Inside a hoist's handle, one plate ties the frame's feet together and carries the sensor that feels the hand. A load rod passes through it. The plate takes the rod's twist but none of its pull. Positions are from the rod's axis, X to the front.

- Rod: 16 mm, with two flats 13 mm apart that run at -41 degrees to X. It must slide freely. Its upper end is screwed into a load cell, which should be spared the twist.
- Four posts above at (±23, ±23), held by M4 screws from below.
- Force sensor below: four M3 threads on a 46 mm circle, on the X and Y axes.
- Lower shell: three 10 mm bosses with M3 screws, 38 mm out at 0, 90 and 270 degrees.
- Light sensor with M6 thread and a 10 mm nut at (-37, 0).
- A grommet for a 15 x 6 mm slot, long side along X, at (0, 15).
- Hand force up to 200 N, 1,000 N in abuse. 200 a year.

Everything here is a hole in one flat piece, so it is laser cut from aluminium sheet, then drilled and tapped in a jig.

The plate is round, 88 mm across. The shell's bosses reach 43 mm from the axis and the light sensor's nut nearly as far, and a 44 mm radius backs them all.

The middle hole follows the rod: 17 mm across, with flats 13.5 mm apart at the same -41 degrees. The rod slides with play all round, but turns by about 3 degrees at most. Past that, a twist at the hook goes into the plate and the posts, and no further up the rod. But a rod that is tight in the load cell doesn't turn so far under a hand's twist, and the cell takes it all. So this thread must stay loose. The rod can't be screwed round once its flats are in the hole, so the cell is screwed onto it from above, without thread locker, then turned back from the rod's shoulder by half a turn. A spanner must hold the cell there while its upper end is tightened. The flats then keep the rod from unscrewing.

At 5 mm thick, the tapped M3 holes have 1.7 diameters of thread for the shell's screws. The posts' holes are 4.5 mm and the force sensor's 3.4 mm, both plain, because their threads are in the neighbours.

The part in build123d (millimetres):

```python
"""Sensor plate."""

import functools
import math
from collections import namedtuple
from build123d import *

HOOK_TURN = -41                   # the hook's plane, from the head's front
SENSOR_PLATE_D = 88
SENSOR_PLATE_T = 5
POST_AT = 23
SHELL_SCREW_R = 38
EYE_X = -37
LEAD_SLOT_Y, LEAD_SLOT_L, LEAD_SLOT_W = 15, 15, 6             # passes the grip sensor's plug
SENSOR_OUTER_PCD = 46
LOAD_ROD_D = 16
LOAD_ROD_FLATS = 13
PITCH = {3: 0.5, 4: 0.7, 5: 0.8, 6: 1, 8: 1.25, 10: 1.5, 12: 1.75, 16: 2, 20: 2.5}
TAP_DRILL = {3: 2.5, 4: 3.3, 5: 4.2, 6: 5, 8: 6.8, 10: 8.5, 12: 10.2, 16: 14, 20: 17.5}
CLEARANCE = {3: 3.4, 4: 4.5, 5: 5.5, 6: 6.6, 8: 9, 10: 11, 12: 13.5, 20: 22}
UP, DOWN = (0, 0, 1), (0, 0, -1)
Drilled = namedtuple("Drilled", "at along d depth thread length pitch ream", defaults=(0, 0, 0, False))


def plain(at, along, d, depth):
    return Drilled(Vector(at), Vector(along), d, depth)


def tapped(at, along, d, length, pitch=0):
    """A thread of that length, drilled three pitches deeper."""
    core = d - pitch if pitch else TAP_DRILL[d]
    pitch = pitch or PITCH[d]
    return Drilled(Vector(at), Vector(along), core, length + 3 * pitch, d, length, pitch)


def tapped_through(at, along, d, wall, pitch=0):
    return tapped(at, along, d, wall + 2 * (pitch or PITCH[d]), pitch)


def cos(angle):
    return math.cos(math.radians(angle))


def sin(angle):
    return math.sin(math.radians(angle))


def tan(angle):
    return math.tan(math.radians(angle))


def polar(r, angle, z=0):
    return Vector(r * cos(angle), r * sin(angle), z)


def circle_of(pcd, count, z=0, start=0):
    return [polar(pcd / 2, start + 360 * k / count, z) for k in range(count)]


def facing(at, way, x=None):
    """The place whose Z points that way."""
    return Plane(origin=at, x_dir=x, z_dir=way).location


def turned(*corners):
    """A half section about Z from (diameter, z) corners; a third number chamfers that corner."""
    spots, points = [Vector(c[0] / 2, 0, c[1]) for c in corners], []
    for k, corner in enumerate(corners):
        near = (spots[k - 1], spots[(k + 1) % len(spots)])
        points += [spots[k] + (n - spots[k]).normalized() * corner[2] for n in near] if len(corner) > 2 else [spots[k]]
    return Face(Wire.make_polygon(points))


def drills(holes):
    """What drill, reamer and tap take out."""
    cuts = []
    for h in holes:
        mouth = [(h.thread, -0.6), (h.thread, h.length), (h.d, h.length)] if h.thread else [(h.d, -0.6)]
        section = turned((0, -0.6), *mouth, (h.d, h.depth), (0, h.depth + h.d / 2 / tan(59)))
        cuts.append(facing(h.at, h.along) * Solid.revolve(section, 360, Axis.Z))
    return cuts


piece = functools.cache
CUT = Mode.SUBTRACT
POSTS = [(a * POST_AT, b * POST_AT) for b in (1, -1) for a in (1, -1)]
POST_SCREW_HOLES = [plain((*p, 0), UP, CLEARANCE[4], SENSOR_PLATE_T + 1) for p in POSTS]
SHELL_THREADS = [tapped_through(polar(SHELL_SCREW_R, a), UP, 3, SENSOR_PLATE_T) for a in (0, 90, 270)]
EYE_THREAD = [tapped_through((EYE_X, 0, 0), UP, 6, SENSOR_PLATE_T)]
SENSOR_PLATE_HOLES = [plain(p, DOWN, CLEARANCE[3], SENSOR_PLATE_T + 1) for p in circle_of(SENSOR_OUTER_PCD, 4, SENSOR_PLATE_T)]


@piece
def make_sensor_plate():
    """The load rod's flats slide in its hole, which lets the rod turn by about 3 degrees and then takes its twist."""
    with BuildPart() as plate:
        with BuildSketch():
            Circle(SENSOR_PLATE_D / 2)
            with BuildSketch(mode=CUT):
                Circle(LOAD_ROD_D / 2 + 0.5)
                Rectangle(2 * LOAD_ROD_D, LOAD_ROD_FLATS + 0.5, rotation=HOOK_TURN, mode=Mode.INTERSECT)
            with Locations((0, LEAD_SLOT_Y)):
                SlotOverall(LEAD_SLOT_L, LEAD_SLOT_W, mode=CUT)
        extrude(amount=SENSOR_PLATE_T)
        add(drills(POST_SCREW_HOLES + SHELL_THREADS + EYE_THREAD + SENSOR_PLATE_HOLES), mode=CUT)
    return plate.part


result = make_sensor_plate()
```
